A household robot shows its state by a green light on top. An LED sits on a circuit board under the deck, and this part brings its light to the surface.

Heights are from the deck's underside, upward positive; everything is on one vertical axis.
- Deck: 0 to 2 mm, with a 7.1 mm hole.
- Hinged lid above it: 2 to 5 mm, with an 8.4 mm hole. The lid swings up past the part, which stays on the deck.
- Board with the LED: top face at −7.4 mm.
- The light must be seen from the side of the room as well as from above.
- A finger may press on it with 20 N.
- Dust and damp cloths; indoor temperatures.
- 60,000 a year.

The light has to leave above the lid and spread sideways, so the part is a 7 mm cap whose domed top ends at 6.6 mm, 1.6 mm above the lid. Green-tinted acrylic is clear, hard enough to wipe, and colours the light without a separate filter.

It is injection moulded. A solid plug 7 mm thick would sink and cool slowly, so the cap is hollow from below, with a wall of about 1.6 to 2.1 mm. The hollow also lets the LED shine up close to the dome.

A 9.4 mm flange, 1.4 mm thick, is bonded under the deck. It overlaps the hole by 1.15 mm all round, 30 mm² in all, so a 20 N press pulls on the glue with 0.7 MPa. The body leaves 0.7 mm to the lid's hole, so the lid swings clear. The gate sits on the flange, out of sight.

The model, in build123d:

```python
"""Light guide. Heights here are from the floor: the deck's underside, the brief's zero, lies at z = 71."""

from build123d import *

THIN = 2  # covers and small housings
DECK = 75
UNDER_DECK = DECK - THIN
UNDER_TRAY = UNDER_DECK - THIN  # the deck's underside at this part, where the deck is sunk under the lid
LID_TOP = 76
LIGHT_D = 7
DOME_FLANGE = 1.4


def dome(d, foot, top, rise, wall, flange):
    """A hollow cap with a flange at its foot and a domed top."""
    r = d / 2
    with BuildSketch(Plane.XZ) as profile:
        with BuildLine():
            Polyline((0, top + rise - wall), (r - wall - 0.3, top + rise / 3 - wall), (r - wall, foot - DOME_FLANGE), (r + flange, foot - DOME_FLANGE), (r + flange, foot), (r, foot), (r - 0.08, top))
            TangentArc((0, top + rise), (r - 0.08, top), tangent=(1, 0))
            Line((0, top + rise), (0, top + rise - wall))
        make_face()
    revolve(profile.sketch, Axis.Z)


with BuildPart() as guide:
    dome(LIGHT_D, UNDER_TRAY, LID_TOP, 1.6, 1.6, 1.2)

result = guide.part
```
